Background: this part carries clean, dry gas from an O-ring port to a metal gasket face seal. Heights count from the port's spotface.

- Port: 9/16-18 UNF, 12.7 mm deep; 23 mm spotface; seal cone 12° to the axis, 15.65 mm across at height 0. Tightened to 33 N m, lubricated.
- O-ring at the spotface: 11.89 x 1.98 mm, stretched 1 to 5%, squeezed 20 to 30%.
- Sealing bead: crest at 27 mm at most, on a 7.85 mm circle, radius 0.8 mm, 0.4 mm proud outside. It sinks 0.09 mm into a gasket under 17 kN, repeatedly.
- Female nut: 9/16-18 UNF, reaching 12.7 mm back from the crest. Nothing over 12.2 mm across in the first 4.8 mm.
- Spanner: inch size, 6 mm thick, clear of the nut.
- Passage: 4.6 mm or wider, Ra 0.4 µm, no pockets, no flaking.
- Pressure: vacuum to 310 bar.
- Quantity: 20,000 a year.

At 33 N m and 0.12 nut factor the stud pulls with 19 kN, and the 12.22 mm neck that stretches the O-ring by 2.8% has 78 mm² around its 7.1 mm bore. That is 247 MPa before twist, too much for annealed 316, so the body is turned from strain-hardened 316 hexagon bar with a yield of 450 MPa.

The 19.05 mm flats stay as drawn. They allow an 18.8 mm shoulder, which covers the port's cone and fits the spotface. The hexagon is 8.2 mm long and ends 3 mm short of the nut, which puts the crest at 23.9 mm.

The bead takes 945 MPa on 18 mm² and is burnished to 300 HV through its height, which a first article must prove. R2.1 coves widen its base and let one round insert cut it.

The bore narrows to 4.6 mm through an open cone, leaving no pocket. Electropolishing finishes it without a coating.

The part in OpenSCAD (millimetres):

```openscad
// Body.

$fn = 96;

THREAD_D = 14.29;
HEX_AF = 19.05;  // flats and edges stay as drawn
HEX_L = 8.2;
HEX_EDGE_R = 0.3;
SHOULDER_D = 18.8;
HEX_CHAMFER_ANGLE = 15;
NECK_FILLET = 0.5;
CORNER_R = 0.2;  // at the foot of the ramps from the threads down to the neck and the relief
STUD_L = 9.9;
STUD_CHAMFER = 0.9;
STUD_EDGE_R = 0.5;
NECK_D = 12.22;
NECK_L = 2.2;  // AS4395 allows a width of 2.11 to 2.49; under the O-ring
STUD_BORE = 7.1;
COUNTERSINK = 0.5;
STUD_BORE_DEPTH = 13;  // the bore steps down inside the hexagon
DRILL_POINT = 140;
SEAL_L = 15.7;
RELIEF_D = 12.2;
RELIEF_L = 3.2;
COLLAR_D = 12.2;
COLLAR_L = 4.8;
NOSE_D = 11.7;  // stepped down from the standard 12.2 of the collar
NOSE_L = 3;
NOSE_CHAMFER = 0.3;  // leads the gasket's retainer on
BEAD_D = 7.85;
BEAD_H = 0.4;
BEAD_R = 0.8;
COVE_R = 2.1;  // a cove on each side buttresses the bead and lets one round insert cut it in one pass
BEAD_H_INSIDE = 0.35;  // keeps that insert's shank off the crest
SEAL_BORE = 4.6;
BORE_CHAMFER = 0.15;  // chamfered at both ends
TIP = HEX_L + SEAL_L;
SEAL_FACE = TIP - BEAD_H;
MOUTH = TIP - BEAD_H_INSIDE;
HEX_CORNERS = HEX_AF / cos(30);
HEX_CHAMFER = (HEX_CORNERS - SHOULDER_D) / 2 * tan(HEX_CHAMFER_ANGLE);
BORE_STEP = STUD_BORE_DEPTH - STUD_L;
BORE_CONE = ((STUD_BORE - SEAL_BORE) / 2 - BORE_CHAMFER) / tan(DRILL_POINT / 2);
ARC_STEPS = 6;
eps = 0.01;

// Profiles are lists of [x, radius]
STUD = [
    [-STUD_L, THREAD_D / 2 - STUD_CHAMFER],
    [-STUD_L + STUD_CHAMFER, THREAD_D / 2],
    [-NECK_L - (THREAD_D - NECK_D) / 2, THREAD_D / 2],
    [-NECK_L, NECK_D / 2],
    [0, NECK_D / 2],
];
SEAL_END = [
    [SEAL_FACE, NOSE_D / 2 - NOSE_CHAMFER],
    [SEAL_FACE - NOSE_CHAMFER, NOSE_D / 2],
    [TIP - NOSE_L, NOSE_D / 2],
    [TIP - NOSE_L - (COLLAR_D - NOSE_D) / 2, COLLAR_D / 2],
    [TIP - COLLAR_L, COLLAR_D / 2],
    [TIP - COLLAR_L - (THREAD_D - COLLAR_D) / 2, THREAD_D / 2],
    [HEX_L + RELIEF_L + (THREAD_D - RELIEF_D) / 2, THREAD_D / 2],
    [HEX_L + RELIEF_L, RELIEF_D / 2],
    [HEX_L, RELIEF_D / 2],
];
PASSAGE = [
    [-STUD_L, STUD_BORE / 2 + COUNTERSINK],
    [-STUD_L + COUNTERSINK, STUD_BORE / 2],
    [BORE_STEP, STUD_BORE / 2],
    [BORE_STEP + BORE_CONE, SEAL_BORE / 2 + BORE_CHAMFER],
    [BORE_STEP + BORE_CONE + BORE_CHAMFER, SEAL_BORE / 2],
    [MOUTH - BORE_CHAMFER, SEAL_BORE / 2],
    [MOUTH, SEAL_BORE / 2 + BORE_CHAMFER],
];

// Top and foot of the cove outside (1) or inside (-1) the bead, tangent to its crest and to the face.
function cove(height, side) =
    let (width = side * sqrt(height * (2 * (BEAD_R + COVE_R) - height)))
    [for (share = [BEAD_R / (BEAD_R + COVE_R), 1]) [TIP - height * share, BEAD_D / 2 + width * share]];

// Arc from a up to, but without, b; clockwise for a positive radius.
function arc(a, b, r) =
    let (
        d = b - a,
        l = norm(d),
        centre = (a + b) / 2 + [d.y, -d.x] / l * sign(r) * sqrt(r * r - l * l / 4),
        start = atan2(a.y - centre.y, a.x - centre.x),
        sweep = -2 * sign(r) * asin(l / 2 / abs(r))
    )
    [for (i = [0 : ARC_STEPS - 1])
        let (angle = start + sweep * i / ARC_STEPS)
        centre + abs(r) * [cos(angle), sin(angle)]];

// Rounds the corner p on the way from a to b.
function fillet(a, p, b, r) =
    let (
        u = (a - p) / norm(a - p),
        v = (b - p) / norm(b - p),
        t = r / tan(acos(u * v) / 2)
    )
    [each arc(p + u * t, p + v * t, r * sign(cross(u, v))), p + v * t];

OUTER = cove(BEAD_H, 1);
OUTER_TOP = OUTER[0];
OUTER_FOOT = OUTER[1];
INNER = cove(BEAD_H_INSIDE, -1);
INNER_TOP = INNER[0];
INNER_FOOT = INNER[1];

// Turns an [x, radius] profile about the x axis.
module revolve_x() {
    rotate([0, 90, 0])
        rotate_extrude()
            mirror([1, -1])
                children();
}

// Hexagon, its corners chamfered on both sides
module hexagon() {
    intersection() {
        rotate([90, 0, 90])
            linear_extrude(HEX_L)
                offset(r = HEX_EDGE_R)
                    offset(delta = -HEX_EDGE_R)
                        circle(d = HEX_CORNERS, $fn = 6);
        revolve_x()
            polygon([
                [0, 0],
                [HEX_L, 0],
                [HEX_L, SHOULDER_D / 2],
                [HEX_L - HEX_CHAMFER, HEX_CORNERS / 2],
                [HEX_CHAMFER, HEX_CORNERS / 2],
                [0, SHOULDER_D / 2],
            ]);
    }
}

// Stud and face seal end, each filleted into its shoulder
module stud() {
    polygon([
        [-STUD_L, 0],
        each fillet([-STUD_L, 0], STUD[0], STUD[1], STUD_EDGE_R),
        STUD[1],
        STUD[2],
        each fillet(STUD[2], STUD[3], STUD[4], CORNER_R),
        each fillet(STUD[3], STUD[4], [0, SHOULDER_D / 2], NECK_FILLET),
        [eps, NECK_D / 2 + NECK_FILLET],
        [eps, 0],
    ]);
}

module seal_end() {
    polygon([
        [SEAL_FACE, 0],
        for (i = [0 : 6]) SEAL_END[i],
        each fillet(SEAL_END[6], SEAL_END[7], SEAL_END[8], CORNER_R),
        each fillet(SEAL_END[7], SEAL_END[8], [HEX_L, SHOULDER_D / 2], NECK_FILLET),
        [HEX_L - eps, RELIEF_D / 2 + NECK_FILLET],
        [HEX_L - eps, 0],
    ]);
}

// Sealing bead
module bead() {
    polygon([
        each arc(OUTER_FOOT, OUTER_TOP, -COVE_R),
        each arc(OUTER_TOP, INNER_TOP, BEAD_R),
        each arc(INNER_TOP, INNER_FOOT, -COVE_R),
        INNER_FOOT,
        [MOUTH, 0],
        [SEAL_FACE - eps, 0],
        [SEAL_FACE - eps, OUTER_FOOT.y],
    ]);
}

// Gas passage, wide at the port and narrow at the bead
module passage() {
    polygon([
        [-STUD_L - eps, 0],
        [-STUD_L - eps, STUD_BORE / 2 + COUNTERSINK],
        each PASSAGE,
        [MOUTH + eps, SEAL_BORE / 2 + BORE_CHAMFER],
        [MOUTH + eps, 0],
    ]);
}

difference() {
    union() {
        hexagon();
        revolve_x() {
            stud();
            seal_end();
            bead();
        }
    }
    revolve_x() passage();
}
```
